Two of these sheaves sit one above the other in a model crane's boom head, where the hoist cord passes, so 20,000 are needed a year. Each turns on a 2 mm rivet between the claws of a removable jib, which leave 4.5 mm along the rivet; behind the upper rivet, the head's back plate is 4.5 mm from the axis. The full-size crane has three ropes side by side here, and three places for the 0.6 mm cord should show, any of which may be used. The cord pulls with up to 0.6 N on each side, and the sheave runs dry.

Three narrow grooves in a piece this small are quick to turn from bar, and free-cutting brass makes clean edges and runs dry on the rivet. A moulding would need a split through the grooves, with a seam where the cord runs.

The sheave is 4.2 mm wide, which leaves 0.3 mm in all between the claws. At 7.5 mm diameter it clears the back plate by 0.75 mm.

The grooves are 0.8 mm wide, so the 0.6 mm cord lies in them freely, and 0.7 mm deep, so it sits just below the rim. At 1.25 mm pitch, the lands between them and at both ends are all 0.45 mm.

The bore is 2.2 mm on the 2 mm rivet. The load is at most 2 x 0.6 = 1.2 N over 2 x 4.2 mm², or 0.14 MPa, so it needs no bush.

The model, in CadQuery:

```python
"""Head sheave."""

import cadquery as cq

PLAY = 0.2  # across a running, glued or staked fit
PIN_D = 2
PIN_RUN = PIN_D + PLAY
HEAD_SHEAVE_D = 7.5
HEAD_SHEAVE_W = 4.2
SHEAVE_GROOVE = 0.7

# Middles of the grooves.
GROOVES = [-1.25, 0, 1.25]

d = HEAD_SHEAVE_D
width = HEAD_SHEAVE_W

sheave = cq.Workplane("XY").circle(d / 2).circle(PIN_RUN / 2).extrude(width / 2, both=True)
for z in GROOVES:
    groove = (
        cq.Workplane("XY", origin=(0, 0, z))
        .circle(d / 2 + 1)
        .circle(d / 2 - SHEAVE_GROOVE)
        .extrude(0.4, both=True)
    )
    sheave = sheave.cut(groove)

result = sheave
```
